The far end of a robot's wrist housing has to be closed by a part that carries a sealed 30 × 42 × 7 mm bearing on a fixed axle and ends the wrist's swing just past 90° to either side, at 92° at the most, since the hand's metal cap hits the fork beyond that. With the fork cheek's inner face as zero, the housing's end lies 12 mm in, with an 84 mm bore and six M3 threads on a 92 mm circle, and one hardened pin with a 6.5 mm point stands 5.5 mm out of the cheek, 34 mm from the axis and, at mid-swing, in line with one of the threads. The wrist can drive into the stop with 64 N m, the cap turns past the cheek without touching it, covers keep the rain off, and the product needs 60 a year.

One pin can stop both directions if it runs in an arc, so the stop is a groove milled in the cap's outer face. The rest is turned from 6061.

The groove is 8 mm wide and its centre line spans 181°. With 0.75 mm of play at each end the wrist stops at 91.8°. At 64 N m the pin presses with 64,000 / 34 = 1,880 N on 6.5 × 4.5 mm, which is 64 MPa. Its depth of 5.5 mm leaves 1 mm beyond the pin's tip and 3 mm of floor.

The cap keeps 1 mm off the cheek. A spigot 3 mm long centres it in the housing. The bearing's outer ring is bonded in a 7 mm deep seat against a 1.5 mm lip. The six screw heads are sunk 7 mm, so none stands out toward the cheek.

The model, in FreeCAD:

```python
"""Small rear cap."""

import math
import FreeCAD as App
import Part
from FreeCAD import Vector

A4_RANGE = 90
WRIST_OVERRUN = 0.5  # with its pin's play the wrist stops at 91.8, before the hand's metal cap meets the fork
OUTSIDE, BORE, RING = 101, 84, 12
CIRCLE = 92
FAR = (30, 42, 7)
STOP_R, STOP_SPAN, STOP, STOP_DEPTH = 34, 2 * (A4_RANGE + WRIST_OVERRUN), 8, 5.5
RING_SCREWS = 6
PILOT_PLAY = 0.04
BOND_LINE = 0.1
STOP_CENTRE = 90
SCREW_CLEAR, SCREW_SINK = 3.4, 6.5  # M3


def polar(radius, angle, z):
    return Vector(radius * math.cos(math.radians(angle)), radius * math.sin(math.radians(angle)), z)


def bolt_circle(circle, count, z, start=0):
    return [polar(circle / 2, start + 360 * k / count, z) for k in range(count)]


def drill(spots, d, depth):
    return [Part.makeCylinder(d / 2, depth, s - Vector(0, 0, depth)) for s in spots]


def turn(points, edge=0.5):
    """Revolves an outline of (diameter, z) about Z; its square outside corners get a lead-in chamfer."""
    corners = [Vector(d / 2, 0, z) for d, z in points]
    sense = sum(a.cross(b).y for a, b in zip(corners, corners[1:] + corners[:1]))
    outline = []
    for before, here, after in zip(corners[-1:] + corners[:-1], corners, corners[1:] + corners[:1]):
        a, b = here - before, after - here
        outside = a.cross(b).y * sense > 0
        if outside and min(a.Length, b.Length) > 2.5 * edge:
            outline += [here - a * (edge / a.Length), here + b * (edge / b.Length)]
        else:
            outline.append(here)
    section = Part.Face(Part.makePolygon(outline + outline[:1]))
    return section.revolve(Vector(0, 0, 0), Vector(0, 0, 1), 360)


def stop_groove(radius, width, centre, span, z, depth):
    start, end = centre - span / 2, centre + span / 2
    inner, outer = radius - width / 2, radius + width / 2
    start_tip = polar(radius, start, z) + polar(width / 2, start - 90, 0)
    end_tip = polar(radius, end, z) + polar(width / 2, end + 90, 0)
    slot = Part.Wire([
        Part.Arc(polar(outer, start, z), polar(outer, centre, z), polar(outer, end, z)).toShape(),
        Part.Arc(polar(outer, end, z), end_tip, polar(inner, end, z)).toShape(),
        Part.Arc(polar(inner, end, z), polar(inner, centre, z), polar(inner, start, z)).toShape(),
        Part.Arc(polar(inner, start, z), start_tip, polar(outer, start, z)).toShape(),
    ])
    return Part.Face(slot).extrude(Vector(0, 0, -depth))


def rear_cap():
    """Z is 0 at the far cheek."""
    floor, seat = -FAR[2] - 2.5, FAR[1] + BOND_LINE / 4
    cap = turn([(seat, -1), (OUTSIDE, -1), (OUTSIDE, -RING), (BORE - PILOT_PLAY, -RING), (BORE - PILOT_PLAY, -RING - 3),
                (BORE - 4, -RING - 3), (BORE - 4, floor), (FAR[1] - 5, floor), (FAR[1] - 5, floor + 1.5), (seat, floor + 1.5)])
    ring_screws = bolt_circle(CIRCLE, RING_SCREWS, -1, 30)
    for hole in drill(ring_screws, SCREW_CLEAR, RING - 1) + drill(ring_screws, SCREW_SINK, RING - 5):
        cap = cap.cut(hole)
    cap = cap.cut(stop_groove(STOP_R, STOP, STOP_CENTRE, STOP_SPAN, -1, STOP_DEPTH))
    return cap.removeSplitter()


result = rear_cap()
Part.show(result)
```
